Lower half of a splash-proof timer box for three AA cells; 200,000 a year, outdoors. Coordinates (x,y,z) in mm from the underside's centre, y lengthwise.
- Lid: seam z 17, flange 54x80.5. Seal on a 50.4x76.9 loop in a 1.8 groove, face z 17.4 with the lid hard down, sloping to 17.05 at the ends. Hinge pins 3.6, upright flats 2.6, at (30,±20.25,14), snapped in at 135° open; cheeks 19.5 apart, middle barrel 8 long. Opened 180°, the cheeks stop on the underside of the body's flange, 3.6 from the pins' axis.
- Latches 11.5 wide pull up at (-28,±20.25,10.5).
- Cells 14.5x50.5, axes x 0 and ±15.7, z 10.
- Contacts 0.5 thick, z 6-14. Backs at y -36.45: 24.7 wide at x -7.85, 9 at 15.7. At y 21.15: 24.7 at 7.85, 9 at -15.7, with a tag crossing at x -13. A 1 mm link wire runs from the contact at x 15.7 along the foot of the wall (x 22.2, z 2.4) to the board.
- Board underside z 10.5, its cover's 15.8; screw 2.2 at (-5,30.5), button (-16,30.5).
- Lead 3x1.5 at x 18.5, z 6, knotted, potted; pull 20 N.
Each hinge and latch carries 19 N upward; the open lid, 10 N at its edge.

Hooks, catches and thin ribs in one piece at this volume mean injection moulding. ABS is stiff enough for the rim. Walls are 1.6 mm with 1° draft.

The hinge load is upward, so each hook is closed above and opens outward and down at 45°. Its 2.25 mm mouth springs 0.35 mm to pass the pin's flats. A push on the open lid reverses the load, so a 2.4 mm saddle rib ties each lower jaw to the wall.

The latch pulls on a round bead of 0.8 mm radius, which a nose can slide under. A tapered tongue 0.95 mm high presses 0.4 mm into the seal along the long sides of the latched lid.

Cradle ribs carry the cells, and 1.1 mm dividers fit the 1.2 mm between the largest ones. Contacts drop into 0.6 mm slots with a flared top. Walls round the lead hole form a pocket for knot and adhesive. Its outlet notch is at z 12, so adhesive poured to 10.5 stays in.

CAD program (FreeCAD, mm):

```python
"""Body."""

import math
import FreeCAD as App
import Part
from FreeCAD import Vector

case_w, case_l, case_r, case_h = 50, 76.5, 3, 25
wall, edge_r, root_r, draft, rib_draft = 1.6, 1.6, 0.7, 1, 0.5
seam_z = 17
flange_out = 2
flange_t = 3
flange_w, flange_l = case_w + 2 * flange_out, case_l + 2 * flange_out
lid_h = case_h - seam_z
room_x, room_y = case_w / 2 - wall, case_l / 2 - wall
rib_t, foot_r, sunk = 1.1, 0.4, 0.5  # ribs, their feet, how far they run into a wall
seal_inset = 1.8
tongue_w = 1.1
tongue_h = 0.95
tongue_slope = 18
tongue_out = 0.15  # off the groove's middle, so that the groove's inner wall swings past it
stations, station_l, axis_x = (-20.25, 20.25), 23.5, 30
hinge_z = seam_z - flange_t
hinge_pin_d = 3.6
hook_r = 3
hook_w = 5
hook_pitch = 13.4
hook_mouth = 2.25
fitting_angle = 135
mouth_angle = fitting_angle - 90  # below the horizontal, outward
saddle_w, saddle_h = 2.4, 5  # a rib under each hook's lower jaw, which bears the pin when the lid is pushed on its stop
latch_w = 11.5
play = 0.2  # of a pin in its bore
catch_x, catch_z, catch_r = -28, 11.3, 0.8  # centre of the bead under the flange
button_at = (-16, 30.5)
cell_d = 14.3
cell_l = 50.3
cell_max_d, cell_pitch, cell_z = 14.5, 15.7, 10
cell_xs = (-cell_pitch, 0, cell_pitch)
cradle_ys, cradle_top, divider_l, divider_top = (-21, 6), 6.5, 46, 10
strip_t = 0.5
plate_w = 9
plate_h = 8
pip_h = 0.8
spring_l = 5.5
near_y = -36.45  # backs of the contact plates
far_y = near_y + 2 * strip_t + pip_h + cell_l + spring_l
slot_w, slot_lip, slot_lead, post_t = strip_t + 0.1, 0.8, 0.4, 1.1
tag_w = 1.2
tag_x = 2.7
tag_reach = 3.4
contact_seats = [  # x, y, turn, width of the plate
    (-cell_pitch / 2, near_y, 0, cell_pitch + plate_w),
    (cell_pitch / 2, far_y, 180, cell_pitch + plate_w),
    (-cell_pitch, far_y, 180, plate_w),
    (cell_pitch, near_y, 0, plate_w),
]
partition_t, cover_t, fit = 1.3, 1.2, 0.3
bay_y = far_y + partition_t
cover_z = seam_z - cover_t
board_z = 10.5
board_rib_xs = (button_at[0], 10)
screw_at = (-5, 30.5)
boss_d = 4.6
pilot_d = 1.7
pocket_x = 14.6
pocket_y = 29.5
weir_z = 12
core_d = 1.5
lead_x = 18.5
lead_z = 6
plus_pad = (-cell_pitch + tag_x, far_y + tag_reach + strip_t / 2)


def rounded(width, length, radius, z=0):
    x, y = width / 2 - radius, length / 2 - radius
    arcs = [
        Part.makeCircle(radius, Vector(cx, cy, z), Vector(0, 0, 1), 90 * i, 90 * i + 90)
        for i, (cx, cy) in enumerate([(x, y), (-x, y), (-x, -y), (x, -y)])
    ]
    edges = []
    for arc, following in zip(arcs, arcs[1:] + arcs[:1]):
        start, end = arc.valueAt(arc.LastParameter), following.valueAt(following.FirstParameter)
        edges += [arc, Part.makeLine(start, end)]
    return Part.Wire(edges)


def tapered(width, length, radius, height, angle):
    """A rounded block on z = 0 that narrows upwards by that angle."""
    step = height * math.tan(math.radians(angle))
    top = rounded(width - 2 * step, length - 2 * step, radius - step, height)
    return Part.makeLoft([rounded(width, length, radius), top], True, True)


def edges_within(shape, low, high):
    """The edges that lie wholly in a box."""
    box = App.BoundBox(*low, *high)
    return [edge for edge in shape.Edges if box.isInside(edge.BoundBox)]


def side_profile(points, width, through=None):
    """A profile of (x, z) points extruded by `width` both ways, closed by a line or by an arc through a point."""
    corners = [Vector(x, -width, z) for x, z in points]
    if through is None:
        outline = Part.makePolygon(corners + corners[:1])
    else:
        arc = Part.Arc(corners[-1], Vector(through[0], -width, through[1]), corners[0])
        outline = Part.Wire(Part.makePolygon(corners).Edges + [arc.toShape()])
    return Part.Face(outline).extrude(Vector(0, 2 * width, 0))


def tray(inset, height):
    """The body's drafted form, upside down with its seam at z = 0, `inset` inside its skin."""
    top = height - inset
    block = tapered(case_w - 2 * inset, case_l - 2 * inset, case_r - inset, top, draft)
    rim = edges_within(block, (-case_w, -case_l, top - 0.1), (case_w, case_l, top + 0.1))
    return block.makeFillet(max(edge_r - inset, 0.6), rim)


def seal_band(width, height, slope, shift=0):
    """A band on the seam, both its sides sloped."""
    sides = []
    for side in (1, -1):
        out = flange_out - seal_inset + shift + side * width / 2
        sides.append(
            tapered(case_w + 2 * out, case_l + 2 * out, case_r + out, height, side * slope)
            .translated(Vector(0, 0, seam_z))
        )
    return sides[0].cut(sides[1])


def drafted(profile, width):
    """An extruded side profile cut to a width, its cheeks drafted both ways from the profile's x axis."""
    height = lid_h + flange_t
    middle = width / 2
    end = middle - height * math.tan(math.radians(rib_draft))
    points = [(middle, 0), (end, height), (-end, height), (-middle, 0), (-end, -height), (end, -height), (middle, 0)]
    outline = Part.makePolygon([Vector(-station_l / 2, y, z) for y, z in points])
    wedge = Part.Face(outline).extrude(Vector(station_l, 0, 0))
    return profile.common(wedge)


def snap_bore(pin_d, mouth_w, toward):
    """A bore for a pin, with a narrow mouth at that angle and a lead-in beyond it."""
    mouth, radius = mouth_w / 2, (pin_d + play) / 2
    brink = (radius**2 - mouth**2) ** 0.5
    neck = brink + 0.2
    points = [
        (mouth, brink),
        (mouth, neck),
        (mouth + 0.9, neck + 3),
        (-mouth - 0.9, neck + 3),
        (-mouth, neck),
        (-mouth, brink),
    ]
    bore = side_profile(points, 2 * hook_w, through=(0, -radius))
    return bore.rotated(Vector(0, 0, 0), Vector(0, -1, 0), toward - 90)


def pairs(x, z, pitch):
    """Two places at each station."""
    return [Vector(x, y + side * pitch / 2, z) for y in stations for side in (-1, 1)]


def rib(x0, x1, y0, y1, height):
    """A drafted rib with a rounded foot, standing on z = 0."""
    floor = Part.makeBox(2 * case_w, 2 * case_l, wall, Vector(-case_w, -case_l, -wall))
    step = height * math.tan(math.radians(rib_draft))
    # a wedge narrows along y, so it is made lying down and then stood up
    blade = Part.makeWedge(
        x0, 0, -y1, -y1 + step, x0 + step,
        x1, height, -y0, -y0 - step, x1 - step,
    ).rotated(Vector(0, 0, 0), Vector(1, 0, 0), 90)
    joined = floor.fuse(blade)
    foot = edges_within(joined, (x0 - 0.1, y0 - 0.1, -0.1), (x1 + 0.1, y1 + 0.1, 0.1))
    return joined.makeFillet(foot_r, foot).cut(floor)


def contact_posts(width):
    """Two slotted posts that hold a plate of that width against a wall at y = 0."""
    seat, top = cell_z - plate_h / 2 - wall, cell_z + plate_h / 2 - wall
    points = [(0, seat), (slot_w, seat), (slot_w, top - 2 * slot_lead), (slot_w + slot_lead, top), (0, top), (0, seat)]
    outline = Part.makePolygon([Vector(-(width + play) / 2, y, z) for y, z in points])
    slot = Part.Face(outline).extrude(Vector(width + play, 0, 0))
    post = rib(width / 2 - slot_lip, width / 2 + post_t + play, -sunk, strip_t + post_t, top)
    return post.fuse(post.mirror(Vector(0, 0, 0), Vector(1, 0, 0))).cut(slot)


def make_body():
    reach, to_wall = axis_x - flange_w / 2 + sunk, axis_x - case_w / 2 + sunk
    bore = snap_bore(hinge_pin_d, hook_mouth, -mouth_angle)
    hook = side_profile(
        [(0, flange_t), (-reach, flange_t), (-reach, 0), (-hook_r, 0)],
        hook_w,
        through=(0, -hook_r),
    ).cut(bore)
    saddle = side_profile(
        [(0, 0), (-to_wall, sunk), (-to_wall, -saddle_h), (0.5, -hook_r + 0.1)],
        saddle_w,
    ).cut(bore)
    drop, root = hinge_z - catch_z, -catch_x - flange_w / 2 + sunk
    catch = side_profile(
        [(catch_r, -drop), (root, 0), (root, root + catch_r), (-catch_r, 0), (-catch_r, -drop)],
        latch_w,
        through=(0, -drop - catch_r),
    )

    # tray, flange and sealing tongue
    skin, room = [
        tray(inset, seam_z).rotated(Vector(0, 0, 0), Vector(1, 0, 0), 180).translated(Vector(0, 0, seam_z))
        for inset in (0, wall)
    ]
    flange = Part.Face(rounded(flange_w, flange_l, case_r + flange_out, hinge_z)).extrude(Vector(0, 0, flange_t))
    body = skin.fuse(flange).removeSplitter()
    under_flange = edges_within(
        body,
        (-case_w / 2 - 0.5, -case_l / 2 - 0.5, hinge_z - 0.1),
        (case_w / 2 + 0.5, case_l / 2 + 0.5, hinge_z + 0.1),
    )
    body = (
        body.makeFillet(root_r, under_flange)
        .cut(room)
        .fuse(seal_band(tongue_w, tongue_h, tongue_slope, tongue_out))
    )

    # hinge hooks on their saddles, and catches
    hook, saddle, catch = drafted(hook, hook_w), drafted(saddle, saddle_w), drafted(catch, latch_w)
    for place in pairs(axis_x, hinge_z, hook_pitch):
        body = body.fuse(hook.translated(place)).fuse(saddle.translated(place))
    for y in stations:
        body = body.fuse(catch.translated(Vector(catch_x, y, hinge_z)))

    # cradles and dividers; a way for the link wire stays open along the wall
    span, middle = cell_pitch + plate_w / 2 + post_t + play, (near_y + far_y) / 2
    cells = [
        Part.makeCylinder(
            cell_max_d / 2,
            2 * rib_t,
            Vector(x, -rib_t, cell_z - wall + (cell_max_d - cell_d) / 2),
            Vector(0, 1, 0),
        )
        for x in cell_xs
    ]
    cradle = rib(-span, span, -rib_t / 2, rib_t / 2, cradle_top - wall).cut(cells)
    for y in cradle_ys:
        body = body.fuse(cradle.translated(Vector(0, y, wall)))
    divider = rib(-rib_t / 2, rib_t / 2, -divider_l / 2, divider_l / 2, divider_top - wall)
    for x in (-cell_pitch / 2, cell_pitch / 2):
        body = body.fuse(divider.translated(Vector(x, middle, wall)))

    # partition, board ribs and the glue pocket's walls
    in_x, in_y = room_x + sunk, room_y + sunk
    ribs = [
        rib(-in_x, span, far_y, bay_y, cover_z - wall),
        rib(pocket_x - partition_t, in_x, pocket_y - partition_t, pocket_y, cover_z - wall),
        rib(pocket_x - partition_t, pocket_x, pocket_y - partition_t, in_y, cover_z - wall),
    ]
    for x in board_rib_xs:
        ribs.append(rib(x - rib_t / 2, x + rib_t / 2, bay_y - sunk, in_y, board_z - wall))
    for part in ribs:
        body = body.fuse(part.translated(Vector(0, 0, wall)))
    tag_l, tag_d = tag_w + 1, 3 * partition_t
    body = body.cut(
        Part.makeBox(
            tag_l, tag_d, flange_t, Vector(plus_pad[0] - tag_l / 2, far_y - tag_d / 2, cell_z + plate_h / 2)
        )
    )

    # the lead leaves the pocket by a notch above the glue's level
    notch_h, notch_top = seam_z - weir_z, core_d + fit
    notch_foot = notch_top - notch_h * math.tan(math.radians(draft))
    notch_l = partition_t + 1
    notch = side_profile(
        [(-notch_foot, 0), (notch_foot, 0), (notch_top, notch_h), (-notch_top, notch_h)],
        notch_l / 2,
    )
    body = body.cut(notch.translated(Vector(lead_x, pocket_y + 0.5 - notch_l / 2, weir_z)))

    # contact posts
    for x, y, turn, width in contact_seats:
        posts = contact_posts(width).rotated(Vector(0, 0, 0), Vector(0, 0, 1), turn)
        body = body.fuse(posts.translated(Vector(x, y, wall)))

    # screw boss and lead hole
    boss_at, boss_h = Vector(*screw_at, wall), board_z - wall
    boss_top_r = boss_d / 2 - boss_h * math.tan(math.radians(rib_draft))
    boss = Part.makeCone(boss_d / 2, boss_top_r, boss_h, boss_at).cut(
        Part.makeCylinder(pilot_d / 2, boss_h, boss_at)
    )
    return body.fuse(boss).cut(lead_way(wall + 1)).removeSplitter()


def lead_way(length):
    # the oblong way of the twin lead through the end wall
    radius, half = (core_d + fit) / 2, core_d / 2
    a, b = Vector(-half, 0, -radius), Vector(half, 0, -radius)
    c, d = Vector(half, 0, radius), Vector(-half, 0, radius)
    outline = Part.Wire([
        Part.makeLine(a, b),
        Part.Arc(b, Vector(half + radius, 0, 0), c).toShape(),
        Part.makeLine(c, d),
        Part.Arc(d, Vector(-half - radius, 0, 0), a).toShape(),
    ])
    way = Part.Face(outline).extrude(Vector(0, length, 0))
    return way.translated(Vector(lead_x, room_y - 0.5, lead_z))


result = make_body()
Part.show(result)
```
